When a 375 kg hospital robot docks, a block on the left of its front panel enters a steel pocket in the station and helps to centre it. Measured from the robot's centre line, the pocket's walls are at 145 and 386 mm; it is 55 mm deep and 60 mm high. The robot may arrive up to 30 mm off to the side and pushes with up to 400 N. A block on the right handles errors the other way. The panel is 2 mm sheet with holes for M6 screws at 200 and 355 mm, level with the pocket's middle, and the screws come from behind. The pocket may be wet, docking happens many times a day, and 150 blocks are needed a year.

The block slides on steel, wet or dry, thousands of times, so I mill it from acetal, which needs no grease and doesn't score the pocket.

It spans 147 to 384 mm, which leaves 2 mm to each wall once docked. It is 50 mm deep and 50 mm high, so 5 mm stay free at the back, above and below.

The inner side does the centring. From the front face, which starts at 180 mm, a ramp comes in 33 mm over 38 mm of depth, and so catches an error of 35 mm. The last 12 mm run straight and hold the position. The outer side slopes back too, and ends in a shoulder 11 mm deep.

Two M6 threads, in holes 19 mm deep, are tapped from behind, so no screw head meets the station. The long edges have a 1.2 mm chamfer.

The part in CadQuery (millimetres):

```python
"""Left docking block."""

import cadquery as cq

DOCK_IN = 147
DOCK_OUT = 384
DOCK_DEEP = 50
DOCK_H = 50
DOCK_EDGE = 1.2
DOCK_SCREWS_X = (200, 355)


def docking_outline():
    """The left docking block in plan; y counts from the front panel. A third number rounds that corner."""
    return [
        (DOCK_IN, 0),
        (DOCK_IN, -12, 5),
        (DOCK_IN + 33, -DOCK_DEEP, 5),
        (DOCK_OUT - 45, -DOCK_DEEP, 5),
        (DOCK_OUT - 10, -11, 10.5),
        (DOCK_OUT, -11, 2),
        (DOCK_OUT, 0),
    ]


corners = docking_outline()

dock = (
    cq.Workplane("XY")
    .polyline([c[:2] for c in corners])
    .close()
    .extrude(DOCK_H / 2, both=True)
)
for x, y, size in (c for c in corners if len(c) > 2):
    dock = dock.edges(cq.selectors.NearestToPointSelector((x, y, 0))).fillet(size)
dock = dock.faces("|Z").edges().chamfer(DOCK_EDGE)

screws = (
    cq.Workplane("XZ")
    .pushPoints([(x, 0) for x in DOCK_SCREWS_X])
    .circle(6 / 2)
    .extrude(19)
)
dock = dock.cut(screws)  # tapped M6

result = dock
```
